This is the end of a prosthetic thumb, which presses small objects against the index finger and helps to hold a cup. Datum: its hinge axis; x outward, z toward the back of the thumb.
- It straddles a tongue 6.9 mm wide, rounded at 5.8 mm, with a 5.6 mm bore. A shoulder 6.1 mm behind the axis stops it at straight; it swings 87°.
- Hinge pin: 16 mm long, head 6.8 × 4.2 × 2.6 mm, shank 5.2 mm with flats 4.2 mm apart, 5.5 mm barbs on the last 1.2 mm.
- Opening elastic: 15 mm round when free, coming from a post 4.2 mm wide that ends at x = 7 on a seat at z = 6.2.
- Closing line: 0.8 mm nylon, 23 N, arriving under the hinge and tied here.
- In a pinch the index finger's pad comes from about 18° to the fingers' side of the thumb's plane. Reach: 40 to 50 mm.
- Ten a year.

What matters is the pad. The index finger arrives from one side, so I turn the thumb's end 18° toward it and keep it broad: about 18.8 mm at the widest and still 16 mm near the end. The bend is at most 30°, which leaves the pad flat and well forward.

At the hinge the piece is about 16 mm wide. A 7.2 mm slot leaves cheeks of some 4.4 mm, with a recess for the pin's head on one side and a 4.8 mm eye for its barbs on the other. The slot's root has 1.4 mm fillets.

The back is flat at z = 9.4. The PLA print lies on it. Past x = 26 the back leaves the bed at only 20 to 30° at first, too flat to print in the air, so it needs support from there to x = 33; further out it rises at about 40° or more and needs none. A hooked post in a pocket in the flat back takes the elastic. The line is knotted round a 3 mm bar between two pockets in the underside.

The model, in CadQuery:

```python
"""Thumb tip."""

import math
import cadquery as cq

TIP_AXIS = (28, -0.8)      # x and z of a digit's second axis from its first
SLOT_W = 7.2
FORK_R = 5.8
BEVEL = 0.4
BODY_FRONT = 21.9
STOP_GAP = 0.04
THUMB_STATIONS = [
    (-7, 1.9, 0, 0, 16.4, 4.6, 16), (-1, 1.9, 0, 0, 16.4, 4.6, 16.2), (5.5, 1.9, 0, 0, 16.4, 4.5, 16.6),
    (12.5, 2.1, 0, 0, 16, 4.3, 17.4), (19.5, 2.6, 14, 0, 17.4, 4, 18.4), (26.5, 0.2, 25, 0, 15.6, 3.5, 18.8),
    (33, -4, 30, 4, 13.4, 3.2, 18.2), (37.5, -7.2, 29, 13, 11.8, 3, 17.4), (40.3, -9, 26, 18, 10.6, 2.8, 16),
    (41.4, -9.6, 26, 18, 8.6, 2.6, 13.5),
]
TIP_BACK = 9.4
FORK_ROOT, FORK_FILLET = 7.4, 1.4
KNOT_FLOOR, KNOT_BAR, KNOT_BAR_TOP, KNOT_END, KNOT_W = -1.2, (16.5, 19.5), -3.2, 22.3, 6
POST_W, POST_H, POST_R, POST_HOOK = 4.2, 3.2, 1.9, 0.8
TIP_NOSE_R = 1.4
POST_FOOT = 1.2
TIP_POST = 10
TIP_SEAT = TIP_BACK - POST_H
BAND = 1.2
BAND_ROOM, POCKET_R = 1.6, 3.2
DIGIT_BORE = 5.6
PIN_PLAY = 0.4
PIN_FLAT = 0.5             # off each side: the pin lies on the bed, and bears in its seat, on these flats
HEAD_OVER, SEAT_PLAY = 1.2, 0.3   # the head is so much wider than the bore; play of head and flats
BARB_ROOM = 0.8
END_PLAY = 0.3
TIP_FIT = dict(bore=DIGIT_BORE, lips=(2.4, 2.4), nose=1.2, eye=1.1)   # the barbs close to 4.1, for an eye of 4.8
THUMB_TIP_PIN = (16, 2.6, TIP_FIT)
FAR = 60                   # cuts run out so far


def polar(radius, degrees):
    return radius * math.cos(math.radians(degrees)), radius * math.sin(math.radians(degrees))


def oval(degrees, fullness):
    """A point on a unit superellipse."""
    u, v = polar(1, degrees)
    return polar((abs(u) ** fullness + abs(v) ** fullness) ** (-1 / fullness), degrees)


def oval_section(plane, width, depth, fullness):
    points = [plane.toWorldCoords((u * width / 2, v * depth / 2)) for u, v in (oval(a - 90, fullness) for a in range(0, 360, 15))]
    return cq.Wire.assembleEdges([cq.Edge.makeSpline(points, periodic=True, parameters=list(range(25)))])


def eased(rows):
    """Twice as many rows, with the corners between them cut: a loft through these runs smoothly."""
    between = [tuple(u + (v - u) * share for u, v in zip(a, b)) for a, b in zip(rows, rows[1:]) for share in (0.25, 0.75)]
    return [rows[0], *between, rows[-1]]


def section_plane(x, z, tilt, skew):
    turn = cq.Location(cq.Vector(x, 0, z), cq.Vector(0, 1, 0), tilt) * cq.Location(cq.Vector(0, 0, 0), cq.Vector(0, 0, 1), -skew)
    return cq.Plane(turn * cq.Location(cq.Plane.named("YZ")))


def digit_sections(stations):
    return [oval_section(section_plane(x, z, tilt, skew), width, depth, fullness)
            for x, z, tilt, skew, depth, fullness, width in stations]


def post(length, nose_r, foot=POST_FOOT):
    """A post for an elastic: its nose at the origin, its hook toward +X, its foot so far below the seat."""
    def outline(run):
        return (
            cq.Sketch()
            .push([(run / 2, 0)]).rect(run, POST_W).reset()
            .vertices(">X").fillet(POST_R).reset()
            .vertices("<X").fillet(nose_r).reset()
        )

    neck, head = outline(length - POST_HOOK), outline(length)
    stem = cq.Workplane(origin=(0, 0, -foot)).placeSketch(neck).extrude(BAND + foot)
    hook = (
        cq.Workplane(origin=(0, 0, BAND))
        .placeSketch(neck, head.moved(cq.Location(cq.Vector(0, 0, POST_HOOK))))
        .loft(ruled=True)
    )
    top = (
        cq.Workplane(origin=(0, 0, BAND + POST_HOOK))
        .placeSketch(head)
        .extrude(POST_H - BAND - POST_HOOK)
        .faces(">Z").edges().chamfer(BEVEL)
    )
    return stem.union(hook).union(top)


def key_height(bore):
    """Across the flats of a pin's seat."""
    return bore - PIN_PLAY - 2 * PIN_FLAT + SEAT_PLAY


def pin_seat(length, head, fit):
    """The room for a snap pin along +Y, centred on its joint, flat-sided: head, shank, a lower eye, and the barbs."""
    bore, (lower, upper), step = fit["bore"], fit["lips"], length - fit["nose"] - END_PLAY
    rooms = [(-2, head, bore + HEAD_OVER + SEAT_PLAY, 0), (head, step - fit["eye"], bore, 0),
             (step - fit["eye"], step, lower + upper, (upper - lower) / 2), (step, length + 2, bore + BARB_ROOM, 0)]
    # a pin's legs lie one above the other: a tip's tendon loads both edgewise
    seat = cq.Workplane("YZ")
    for start, end, height, middle in rooms:
        seat = seat.union(
            cq.Workplane("YZ", origin=(-key_height(bore) / 2, -length / 2, 0))
            .center((start + end) / 2, middle)
            .rect(end - start, height)
            .extrude(key_height(bore))
        )
    return seat


stations = THUMB_STATIONS
pin = THUMB_TIP_PIN

heel = BODY_FRONT + STOP_GAP - TIP_AXIS[0]
part = cq.Workplane(obj=cq.Solid.makeLoft(digit_sections(eased(stations))))

# Flat back, round cheeks, and the heel that stops the joint at straight
profile = (
    cq.Workplane("XZ", origin=(0, FAR, 0))
    .moveTo(-FORK_R, 0)
    .threePointArc(polar(FORK_R, 225), (0, -FORK_R))
    .lineTo(8, -FORK_R - 1)
    .lineTo(20, -30)
    .lineTo(FAR, -30)
    .lineTo(FAR, TIP_BACK)
    .lineTo(heel, TIP_BACK)
    .lineTo(heel, 2)
    .close()
    .extrude(2 * FAR)
)
part = part.intersect(profile)

# Fork and pin seat
fork = (
    cq.Workplane(origin=(FORK_ROOT - FAR / 2, 0, -FAR))
    .rect(FAR, SLOT_W)
    .extrude(2 * FAR)
    .edges("|Z").fillet(FORK_FILLET)
)
part = part.cut(fork).cut(pin_seat(*pin))

# Pocket and post for the elastic
pocket = (
    cq.Workplane(origin=(0, 0, TIP_SEAT))
    .rect(2 * (FORK_ROOT + TIP_POST + BAND_ROOM), SLOT_W)
    .extrude(10)
    .edges("|Z").fillet(POCKET_R)
)
part = part.cut(pocket).union(post(TIP_POST, TIP_NOSE_R).translate((FORK_ROOT, 0, TIP_SEAT)))

# The tendon is knotted round a bar in the underside
channel = (
    cq.Workplane(origin=(0, 0, KNOT_FLOOR))
    .rect(2 * KNOT_BAR[0], KNOT_W)
    .extrude(-10)
    .edges("|Z").fillet(0.8)
)
knot_room = (
    cq.Workplane(origin=((KNOT_BAR[1] + KNOT_END) / 2, 0, KNOT_FLOOR))
    .rect(KNOT_END - KNOT_BAR[1], KNOT_W)
    .extrude(-10)
    .edges("|Z").fillet(1.2)
)
over_bar = (
    cq.Workplane(origin=(sum(KNOT_BAR) / 2, 0, KNOT_BAR_TOP))
    .box(KNOT_BAR[1] - KNOT_BAR[0] + 2.8, KNOT_W, KNOT_FLOOR - KNOT_BAR_TOP, centered=(True, True, False))
)
result = part.cut(channel).cut(knot_room).cut(over_bar)
```
